Where the lid of an oil-filled drum closes over the upright bore tube, a seal must keep oil splash and vapour out of the dry bore. The tube measures 304 mm outside and 288 inside; its end stands 9 mm below the lid's flat underside, give or take 2 mm, and may be 4 mm off centre. Around it the yoke under the lid has a hole of 320 mm, and the lid's own hole of 280 mm must stay free for a vessel. The tank breathes, so there is no pressure; the oil reaches 85 °C. Sixty a year.

The gap can be anything from 7 to 11 mm, so a thin gasket won't do. I take nitrile rubber, which stands the oil, 12 mm thick: it is squeezed by 3 mm as a rule and still by 1 mm at the widest gap.

The ring is 318 mm outside, an easy fit in the yoke's hole, which centres it while it is glued under the lid. Inside it is 280 mm, level with the lid's hole.

The tube's 8 mm edge then has 4 mm of rubber to spare inward and 7 mm outward, so it still lands fully on the ring when it is 4 mm off centre. A plain ring can be cut from sheet.

The part in CadQuery (millimetres):

```python
"""Bore gasket. It is glued under the lid, in the yoke's hole; the bore tube may meet it 4 off centre"""

import cadquery as cq

BORE_SEAL_T = 12
CANISTER_HOLE = 280
TOP_YOKE_HOLE = 320
outside = TOP_YOKE_HOLE - 2
inside = CANISTER_HOLE
height = BORE_SEAL_T

result = cq.Workplane("XY").circle(outside / 2).circle(inside / 2).extrude(height)
```
